Belt conveyors need a roller at each end; this is the roller's shell. 480 are needed a year. Datum: the roller's axis and the middle of its length.

- It turns at 70 rpm between bearing blocks whose faces are 510 mm apart.
- A steel plug sits in each end, 80.59 mm across and 24 mm long. It holds by its oversize alone and passes up to 35 N m.
- The belt is 490 mm wide, and its underside runs 44 mm from the axis.
- Under the belt's middle is a strip 6 mm wide and 3 mm deep. It must run free, yet catch the belt when cartons push it sideways.
- With no side load, the belt should find the middle by itself.
- Belt pull on the roller: up to 1.8 kN.

Tube of 88.9 x 6.35 mm in S235 leaves just enough to turn the outside to 88 mm. The shell is 504 mm long, 3 mm short of the block at each end.

To centre the belt, both ends taper by 1 mm in diameter over 120 mm. A groove 8 mm wide and 3.5 mm deep in the middle gives the strip 1 mm at each side and 0.5 mm below.

The groove leaves 2.4 mm of wall, the weakest section. There 1.8 kN bends the shell by about 125 N m, and 125,000 / 11,300 mm³ is 11 MPa.

The plugs' seats are bored to 80.5 mm, which makes a shrink fit of 0.09 mm. Outside and groove are turned on a centre in the first seat, so that the roller runs true.

The model, in build123d:

```python
"""Roller tube. Its axis is z, and one end lies on z = 0, so the middle of its length is at z = 252."""

from typing import NamedTuple
from build123d import *

X, Y, Z, ORIGIN = Vector(1, 0, 0), Vector(0, 1, 0), Vector(0, 0, 1), Vector(0, 0, 0)
CUT = Mode.SUBTRACT
DRILL_POINT = 0.3  # length of a 118 degree point, in diameters
STOCK = 3  # on the machined faces of castings, which are drawn without their small inside fillets
LEAD_IN = 0.5


class Seat(NamedTuple):
    """Round machined recesses: floors at the points, open for reach along out. inner is the hole that is there already."""
    name: str
    points: list
    out: Vector
    d: float
    reach: float
    inner: float = 0
    mouth: float = 0  # a seat that fits has a lead-in this far above its floor


class Land(NamedTuple):
    """A milled flat or pocket, w along across by h, with corners of radius r."""
    name: str
    at: Vector
    out: Vector
    across: Vector
    w: float
    h: float
    reach: float = STOCK + 1
    r: float = 26


class Round(NamedTuple):
    """A turned shape: (radius, height) corners about an axis through centre."""
    profile: list
    axis: Vector = Z
    centre: Vector = ORIGIN


class Bar(NamedTuple):
    """A length of stock along z from 0: "box", "tube", "angle", "rect", or "slotted" or "grooved" profile."""
    kind: str
    w: float
    h: float
    wall: float
    length: float
    holes: tuple = ()


def facing(at, out):
    """The plane through at whose normal is out; its x is the next axis round."""
    out = Vector(out)
    return Plane(Vector(at), x_dir=X if abs(out.Z) > 0.99 else Z if abs(out.Y) > 0.01 else Y, z_dir=out)


ROLLER_D = 88
ROLLER_LENGTH = 504
ROLLER_STOCK, ROLLER_SEAT = Bar("tube", 88.9, 88.9, 6.35, ROLLER_LENGTH), (80.5, 24)  # the seats for its ends are bored true with the outside
CROWN, CROWN_LENGTH = 1, 120  # both ends taper by this much, which keeps the belt in the middle
TRACKING_GROOVE = (8, 3.5)


def outline(points, r=0):
    """A polygon; a third number, or r, rounds a corner."""
    if sum(a[0] * b[1] - b[0] * a[1] for a, b in zip(points, [*points[1:], points[0]])) < 0:
        points = points[::-1]
    with BuildSketch() as sketch:
        Polygon(*[p[:2] for p in points], align=None)
        for p in points:
            if radius := p[2] if len(p) > 2 else r:
                fillet(sketch.vertices().sort_by_distance((*p[:2], 0))[0], radius)
    return sketch.sketch


def oblong(x0, x1, y0, y1, r=0):
    return outline([(x0, y0), (x1, y0), (x1, y1), (x0, y1)], r)


def centred(w, h, r=0, at=(0, 0)):
    return oblong(at[0] - w / 2, at[0] + w / 2, at[1] - h / 2, at[1] + h / 2, r)


def pad(plane, sketch, amount, mode=Mode.ADD):
    extrude(plane * sketch, amount, dir=plane.z_dir, mode=mode)


def turn(shape, mode=Mode.ADD):
    plane = facing(shape.centre, shape.axis)
    revolve(Plane(plane.origin, x_dir=plane.x_dir, z_dir=-plane.y_dir) * outline(shape.profile), Axis(plane.origin, plane.z_dir), mode=mode)


def machine(cuts):
    """Takes seats, lands and holes out of the part that is being built."""
    for cut in cuts:
        if isinstance(cut, Land):
            pad(Plane(cut.at, x_dir=cut.across, z_dir=cut.out), centred(cut.w, cut.h, cut.r), cut.reach, CUT)
            continue
        r = cut.d / 2
        if isinstance(cut, Seat):
            mouth = [(r, cut.mouth - LEAD_IN), (r + 2 * LEAD_IN, cut.mouth + LEAD_IN), (r, cut.mouth + LEAD_IN)] if cut.mouth else []
            profile = [(0, 0), (r, 0), *mouth, (r, cut.reach), (0, cut.reach)]
        else:
            mouth = [(r, -cut.thread), (cut.tap / 2, -cut.thread), (cut.tap / 2, 1)] if cut.tap else [(r, 1)]
            profile = [(0, -cut.depth - DRILL_POINT * cut.d), (r, -cut.depth), *mouth, (0, 1)]
        tool = Solid.revolve((Plane.XZ * outline(profile)).face(), 360, Axis.Z)
        add([facing(p, cut.out).location * tool for p in cut.points], mode=CUT)


def roller_tube():
    bore, (seat, deep) = ROLLER_STOCK.w - 2 * ROLLER_STOCK.wall, ROLLER_SEAT
    end = [(bore / 2, deep), (seat / 2, deep), (seat / 2, LEAD_IN), (seat / 2 + LEAD_IN, 0), ((ROLLER_D - CROWN) / 2, 0), (ROLLER_D / 2, CROWN_LENGTH)]
    end += [(ROLLER_D / 2 - sunk, (ROLLER_LENGTH - TRACKING_GROOVE[0]) / 2) for sunk in (0, TRACKING_GROOVE[1])]
    return Round(end + [(r, ROLLER_LENGTH - z) for r, z in reversed(end)])


shape = roller_tube()
cuts = ()

with BuildPart() as part:
    turn(shape)
    machine(cuts)

result = part.part
```
